At each corner of a drone's welded ring, a short upper leg joins the ring to a removable landing skid. Datum: the corner, where all axes meet.

- The leg leans 16.5° from upright, outward in the plane of the arm.
- Three level 65 mm tubes meet there: the arm stub, and two ring tubes at 128.8° and 141.2° to it, one on each side.
- Two level 25 mm rails, one below each ring tube, are welded to the leg with their axes 172 mm down it from the corner. They brace it against the other legs.
- One part must serve all four corners, left and right.
- Its lower end is 196 mm from the corner. It receives a 31.7 mm spigot, 15 mm long, and continues flush into a 38 mm leg.
- Load: the arm puts 1.49 kN·m on the corner. Take a third, 0.5 kN·m, for this part.
- The joint is permanent and isn't heat-treated afterwards.
- 240 a year.

Half a kilonewton-metre in a 38 mm tube calls for a thick wall. As-welded 6061 is good for 115 MPa. With an 8 mm wall the section modulus is 4,780 mm³ and the stress 105 MPa; a 3 mm wall would reach 187 MPa.

It is sawn from tube and its top is coped with 65 mm cuts along the arm and both ring tubes. To make one part fit left and right corners, the ring-tube cuts are made at both hands. This takes away a little more metal at the top, but leaves a single part and a single jig.

The lower end is counterbored to 32 mm, 16 mm deep, so the spigot seats with 1 mm to spare beyond its tip. This leaves only a 3 mm wall, but from 180 mm on, below the axes of the rails, which take up the arm's bending at 172 mm. A 3 mm hole halfway down lets hot gas out while the ends are welded shut.

The part in CadQuery (millimetres):

```python
"""Leg stub. Along x from the ring corner, +y toward the arm; its top is coped to the stub and both ring tubes."""

from math import atan2, cos, degrees, radians, sin
import cadquery as cq

RING_X = 250
RING_Y = 395
MOTOR_XY = 990
ARM_ANGLE = degrees(atan2(MOTOR_XY - RING_Y, MOTOR_XY - RING_X))
TUBE_D = 65
MITRE_SIDE = (90 + ARM_ANGLE) / 2
MITRE_END = (180 - ARM_ANGLE) / 2
LEG_D, LEG_LEAN, LEG_STUB = 38, 16.5, 196  # each leg leans out in the plane of its arm
LEG_WALL, LEG_STUB_WALL = 3, 8  # the top of a leg shares the arm's bending
LUG_SPIGOT = 15
UP = (0, 0, 1)
BACK = (-1, 0, 0)
LEFT = (0, 1, 0)


def polar(r, angle):
    return r * cos(radians(angle)), r * sin(radians(angle))


LEG_TOP = 20  # a leg stub starts this far from the ring corner, before its cope is cut
COPE_ANGLES = [*[s * 2 * mitre for mitre in (MITRE_END, MITRE_SIDE) for s in (1, -1)], 0]  # of the stub and the ring tubes, for a left or right corner


def rod(d, depth, point, way):
    """A round cutter that starts at the point and runs the given way."""
    return cq.Workplane(cq.Plane(origin=point, normal=way)).circle(d / 2).extrude(depth)


def cope_way(angle):
    """In a leg's coordinates: the way from the ring corner along a tube that leaves it at that angle to the arm."""
    return cq.Vector(*polar(1, 90 - LEG_LEAN), 0) * cos(radians(angle)) + cq.Vector(UP) * sin(radians(angle))


piece = (
    cq.Workplane("YZ", origin=(LEG_TOP, 0, 0))
    .circle(LEG_D / 2)
    .circle(LEG_D / 2 - LEG_STUB_WALL)
    .extrude(LEG_STUB - LEG_TOP)
    .cut(rod(LEG_D - 2 * LEG_WALL, LUG_SPIGOT + 1, (LEG_STUB, 0, 0), BACK))
)
for angle in COPE_ANGLES:
    piece = piece.cut(rod(TUBE_D, TUBE_D, (0, 0, 0), cope_way(angle)))
piece = piece.cut(rod(3, LEG_D / 2, (LEG_STUB / 2, -LEG_D / 2, 0), LEFT))  # weld vent

result = piece
```
